A sorting machine's cabinet has horizontal members along both long sides, at three heights. All six are to be the same piece.

- It fits between two corner posts whose faces are 1390 mm apart. Each post has an 8.2 mm T-slot on the member's centre line.
- A 40 mm wide intermediate post meets it, centred 483 mm from one corner post. It ties the three members of its side together and has no foot of its own: only the corner posts stand on castors.
- Worst load: 300 N midway along the 887 mm span between the intermediate post and the far corner post. Sag there stays under 1 mm.
- Hinges, panels and cross members fasten to it with M5 to M8 hardware, at places that may change from one machine to the next. On the top pair, a 40 mm wide cross member butts against the inner face, centred 28 mm from one corner post.
- Height and depth: 45 mm at most.
- Joints must come apart again and leave nothing outside the member.
- Indoors, dusty. 180 pieces a year.

Fixings that move from machine to machine call for a slot on every face, so this is a 40 × 40 mm slotted profile in 6063-T6, bought anodised and sawn to 1390 mm. A plain tube would need new holes for each change.

The section has a second moment of about 102,000 mm⁴. With 300 N in the middle of 887 mm, sag is 300 × 887³ / (48 × 69,000 × 102,000) = 0.6 mm, and the stress is about 13 MPa.

The intermediate post gives a little too, since it hangs on the three members of its side. It passes about 84 N to each of the other two, and sinks by 84 × 483² × 907² / (3 × 69,000 × 102,000 × 1390) = 0.55 mm. Half of that reaches the middle of the span, which so drops 0.9 mm in all. That is still under 1 mm, but only while the other two members carry no load of their own.

All three may be loaded at once, though. With 300 N on each, the post holds none of them up, and each sags 300 × 946.5² × 443.5² / (3 × 69,000 × 102,000 × 1390) = 1.8 mm, which is too much. So a levelling foot is asked of the intermediate post's designer: one on each side, under the lowest member and in line with the post, set firmly on the floor 90 mm below. It is screwed to that member's bottom slot with M8, adjusts below it, and takes up to 900 N from these loads besides its share of the cabinet's weight. The floor panel's designer is asked to cut that panel's corner back by 30 mm each way, to clear the foot. With the foot, the sag is back to 0.6 mm, and the rail itself stays as it is.

Each end is held by an anchor inside the profile. A 12 mm cross hole, 30 mm deep and 18 mm from the end, takes its barrel. The 6.8 mm core lets the draw pin through to the post's slot. Both holes enter from the same face, so one jig drills them and nothing stands outside the section. There is no welding, and the rail can be taken out again. On the top pair, the cross member near the corner post covers the inner face from 8 to 48 mm from the rail's end, and would cover one anchor's screw if the holes faced inward. So those two rails are fitted with their holes facing down, where a key reaches them.

The model, in CadQuery:

```python
"""Side rail, drawn upright: one end on z = 0, its length along z, the anchor holes in its +x face, which looks down on the top pair."""

import cadquery as cq

LENGTH = 1550  # cabinet length
P, POST = 40, 80  # profile 40 with slot 8; rounded corner post
SLOT_40 = [(4.1, 0), (4.1, 4.5), (10.2, 4.5), (10.2, 8.1), (6.1, 12.2)]  # half widths and depths
CORE = 6.8
ANCHOR_D, ANCHOR_IN = 12, 18

length = LENGTH - 2 * POST

member = cq.Workplane("XY").rect(P, P).extrude(length).edges("|Z").chamfer(1)

# T-slots in the four sides
points = [(-w, d - P / 2) for w, d in SLOT_40] + [(w, d - P / 2) for w, d in SLOT_40[::-1]]
groove = cq.Workplane("XY").polyline(points).close().extrude(length)
for turn in (0, 90, 180, 270):
    member = member.cut(groove.rotate((0, 0, 0), (0, 0, 1), turn))

# voids and core hole
member = (
    member.faces(">Z").workplane(origin=(0, 0, 0))
    .rarray(30, 30, 2, 2).rect(6.4, 6.4).cutThruAll()
    .faces(">Z").workplane(origin=(0, 0, 0))
    .circle(CORE / 2).cutThruAll()
)

# anchor holes, open into the slot opposite
anchors = (
    cq.Workplane("YZ", origin=(P / 2, 0, 0))
    .pushPoints([(0, ANCHOR_IN), (0, length - ANCHOR_IN)])
    .circle(ANCHOR_D / 2)
    .extrude(-30)
)

result = member.cut(anchors)
```
